Job: turn the pull of a pushrod into elevator movement on a small indoor airplane. Origin: the hinge axis, and the airplane's centre line.

The pushrod ends in 0.4 mm wire with a Z bend of 0.8 mm radius. It works 12.6 mm above the hinge, in a plane 10.5 mm left of centre, and travels 4.5 mm each way.

The hinge pin, 1.0 mm in diameter, sticks out to 9.95 mm left. The tailplane's fork, whose round eye is 3.0 mm, has its outer face at 6.05 mm left. The tailplane's 0.5 mm carbon rod runs parallel to the pin, level with it and 3.2 mm behind. That rod is fitted after the horn and comes down from above.

A stalled servo pushes with 0.9 N. The horn must not slip on the pin. Make it for 5,000 airplanes a year, one on each.

A smooth 1 mm pin gives glue little radius to hold torque, so the horn grips in three places: on the pin, against the fork's face and on the tailplane's rod.

The hub is 3.0 mm in diameter and reaches from the arm to the fork. Its blind 1.05 mm bore is 4 mm deep, with 1 mm of floor outside the pin's end. A foot runs 3.2 mm back to a boss with a groove of 0.6 mm. The groove is open and flared at the top, so the rod drops in.

The arm is 1.7 mm wide and 1.1 mm thick. At the hub 0.9 N acts on 11.1 mm, which gives 10 / 0.53 = 19 MPa. Moulded ABS takes that.

The link's hole is 0.45 mm, drilled and countersunk from both sides to a land of 0.5 mm, so that the wire's bends can pass. A 2.6 mm round end surrounds it. Hub and groove lie along the mould's pull.

The part in FreeCAD (millimetres):

```python
"""Elevator horn. An arm over the hinge pin, with a hub that reaches to the fork and a foot that reaches back to the tailplane's rod.

From the hinge axis x runs aft, y to the right and z up; y = 0 is the middle of the arm, 10.5 left of the airplane's centre line.
"""

import FreeCAD as App
import Part
from FreeCAD import Vector

GLUE = 0.1  # play of a rod in its glued socket
CLOSE = 0.05  # play of a shaft, hinge pin or link in its drilled hole
MOUTH = 0.3  # chamfer at the mouth of a bore, socket or seat
END_PLAY = 0.15
TAIL_ROD = 0.5
PIN_D = 1.0
DOWEL_L = 16
ELEVATOR_X = 205.5
TAILPLANE_X = 208.7
BEARING_W = 8.6
FORK_T = 1.6
FORK_EYE = 3.0
FORK_W = BEARING_W + 2 * END_PLAY + 2 * FORK_T
HORN_Y = -10.5
HORN_T = 1.1
HORN_W = 1.7
HORN_TIP = 2.6
LINK_ARM = 12.6  # from hinge to link: 20 degrees each way are left under load
LINK_WIRE = 0.4
LINK_HOLE, LINK_LAND = LINK_WIRE + CLOSE, 0.5  # countersunk from both sides, so that the bends pass the land


def rod(d, start, end, d_end=None):
    """A round bar or bore between two points."""
    start = Vector(start)
    run = Vector(end) - start
    if d_end:
        return Part.makeCone(d / 2, d_end / 2, run.Length, start, run)
    return Part.makeCylinder(d / 2, run.Length, start, run)


def funnel(d, at, inward, depth=MOUTH):
    """The chamfer at the mouth of a bore."""
    return rod(d + 2 * depth, at, Vector(at) + Vector(inward).normalize() * depth, d)


def bore(d, mouth, end):
    return rod(d, mouth, end).fuse(funnel(d, mouth, Vector(end) - Vector(mouth)))


def link_hole(at, along, thickness):
    half = Vector(along) * (thickness / 2)
    low, high = Vector(at) - half, Vector(at) + half
    depth = (thickness - LINK_LAND) / 2
    return rod(LINK_HOLE, low, high).multiFuse([
        funnel(LINK_HOLE, low, high - low, depth),
        funnel(LINK_HOLE, high, low - high, depth),
    ])


def hoop_groove(x, d, reach):
    """Open upward across a boss of this diameter: the tailplane's rod drops into it."""
    half = (TAIL_ROD + GLUE) / 2
    left, right = Vector(x - half, -reach, 0), Vector(x + half, -reach, 0)
    # the walls open by MOUTH at the top of the boss and run on to twice that height
    top_right = Vector(x + half + 2 * MOUTH, -reach, d)
    top_left = Vector(x - half - 2 * MOUTH, -reach, d)
    profile = Part.Wire([
        Part.Arc(left, Vector(x, -reach, -half), right).toShape(),
        Part.LineSegment(right, top_right).toShape(),
        Part.LineSegment(top_right, top_left).toShape(),
        Part.LineSegment(top_left, left).toShape(),
    ])
    return Part.Face(profile).extrude(Vector(0, 2 * reach, 0))


HINGE_TO_ROD = TAILPLANE_X - ELEVATOR_X
ELEVATOR_PIN_FROM = FORK_W / 2 - DOWEL_L

reach = -HORN_Y - FORK_W / 2

eye = rod(FORK_EYE, (0, -HORN_T / 2, 0), (0, HORN_T / 2, 0))
arm = Part.makeBox(HORN_W, HORN_T, LINK_ARM, Vector(-HORN_W / 2, -HORN_T / 2, 0))
foot = Part.makeBox(HINGE_TO_ROD, HORN_T, HORN_W, Vector(0, -HORN_T / 2, -HORN_W / 2))
tip = rod(HORN_TIP, (0, -HORN_T / 2, LINK_ARM), (0, HORN_T / 2, LINK_ARM))
hub = rod(FORK_EYE, (0, HORN_T / 2, 0), (0, reach, 0), d_end=FORK_EYE - GLUE)
boss = rod(HORN_TIP, (HINGE_TO_ROD, -HORN_T / 2, 0), (HINGE_TO_ROD, reach / 2, 0))
horn = eye.multiFuse([arm, foot, tip, hub, boss]).removeSplitter()

horn = horn.cut(bore(PIN_D + CLOSE, (0, reach, 0), (0, ELEVATOR_PIN_FROM - HORN_Y - GLUE, 0)))
horn = horn.cut(hoop_groove(HINGE_TO_ROD, HORN_TIP, reach))
horn = horn.cut(link_hole((0, 0, LINK_ARM), (0, 1, 0), HORN_T))

result = horn.removeSplitter()
Part.show(result)
```
